In a robot joint the gear goes in through the rear of the housing, so the rear bearing's seat has to follow it as a separate piece. Twelve of these pieces are needed each year.

Measured inward from the housing's rear face:

- Housing bore Ø105, 10.5 mm deep, ending on a step down to Ø103.
- Bearing 80 × 96 × 8 mm, flush with the rear face. Its outer ring must slide in by hand.
- A shim of 92 × 96 mm, 0.5 mm thick nominally and peeled to fit, lies in front of the outer ring and sets the preload.
- The bearing's inner parts turn within Ø92.

The bearing loads the seat with 2.3 kN radially and 0.3 kN toward the step. It must run true with the housing, and come out again for service.

This is a turned 6061 ring, 10.5 mm long, that fills the housing's bore from the step to the rear face. The bearing's seat and both outer lands are cut in one chucking, so they share an axis.

Both fits slide: 0.02 mm in the housing and 0.02 mm round the bearing. No press is needed beside a finished gear, and the preload keeps the ring on its step.

The seat is 8.5 mm deep for the bearing and its 0.5 mm shim. A floor 2 mm thick, with a Ø92 bore, carries the axial load across to the step.

Outside, only two lands of 2.25 mm touch the housing. The bearing's middle lies nearer the rear land, which takes 1.5 of the 2.3 kN. On the 1.95 mm that its chamfer leaves, that is about 7 MPa, which is little for 6061. The waist between them is Ø99.5, which leaves 1.7 mm of wall round the bearing and saves 14 g.

The part in build123d (millimetres):

```python
"""Idle ring: the rear bearing's seat. It slides into the housing after the gear, and the bearings' preload keeps it on its step.
z runs along the joint's axis toward the rear, from the housing's mid-plane; the housing's rear face is at z = 41."""

from build123d import *

LEAD_IN, BREAK = 0.5, 0.3
FIT = 0.01
SHIM = 0.5
MAIN_BEARING = (80, 96, 8)  # bore, outside diameter and width of the thin-section four-point bearing
BEARING_W = MAIN_BEARING[2]
IDLE_SEAT_D = MAIN_BEARING[1] + 2 * FIT
OUTER_SHOULDER = 92
SHELL_BORE = 105
DRUM_HALF = 41
IDLE_RING_FLOOR, IDLE_RING_WAIST, IDLE_RING_LAND = 2, 99.5, 2.25


def drill(*groups):
    for h in groups:
        half = [(0, 0), (h.d / 2, 0), (h.d / 2, -h.depth)]
        if h.sink:
            half[1:2] = [(h.sink / 2, 0), (h.d / 2, (h.d - h.sink) / 2)]
        if h.counterbore:
            half[1:2] = [(h.counterbore[0] / 2, 0), (h.counterbore[0] / 2, -h.counterbore[1]), (h.d / 2, -h.counterbore[1])]
        if h.blind and h.kind != "drill":
            half += [(h.drill_d / 2, -h.depth), (h.drill_d / 2, -h.drill_depth)]
        half.append((0, -h.drill_depth - 0.3 * h.drill_d * h.blind))
        half = [(0, 0.5), (half[1][0], 0.5), *half[1:]]
        tool = Solid.revolve(Face(Wire.make_polygon([(r, 0, z) for r, z in half])), 360, Axis.Z)
        with Locations(*h.places):
            add(tool, mode=Mode.SUBTRACT)


def corners(profile):
    """(radius, z) of a turned profile of (diameter, z); a third number chamfers that corner."""
    points, out = [Vector(p[0] / 2, p[1]) for p in profile], []
    for i, p in enumerate(profile):
        here = points[i]
        out += [here + (points[j % len(points)] - here).normalized() * p[2] for j in (i - 1, i + 1)] if len(p) > 2 else [here]
    return [(p.X, p.Y) for p in out]


def half_section(profile):
    with BuildSketch(Plane.XZ) as sketch:
        add(Face(Wire.make_polygon(corners(profile))))
    return sketch.sketch


def turned(profile, *holes):
    with BuildPart() as piece:
        revolve(half_section(profile), Axis.Z)
        drill(*holes)
    return piece.part


DRUM_SEAT = DRUM_HALF - BEARING_W
IDLE_SEAT = DRUM_SEAT - SHIM
IDLE_RING_Z = IDLE_SEAT - IDLE_RING_FLOOR
IDLE_RING_D, IDLE_WAIST_Z = SHELL_BORE - 2 * FIT, (IDLE_RING_Z + IDLE_RING_LAND, DRUM_HALF - IDLE_RING_LAND)
IDLE_RING = [(OUTER_SHOULDER, IDLE_RING_Z), (IDLE_RING_D, IDLE_RING_Z, BREAK), (IDLE_RING_D, IDLE_WAIST_Z[0]), (IDLE_RING_WAIST, IDLE_WAIST_Z[0]), (IDLE_RING_WAIST, IDLE_WAIST_Z[1]),
             (IDLE_RING_D, IDLE_WAIST_Z[1]), (IDLE_RING_D, DRUM_HALF, BREAK), (IDLE_SEAT_D, DRUM_HALF, LEAD_IN), (IDLE_SEAT_D, IDLE_SEAT), (OUTER_SHOULDER, IDLE_SEAT)]

result = turned(IDLE_RING)
```
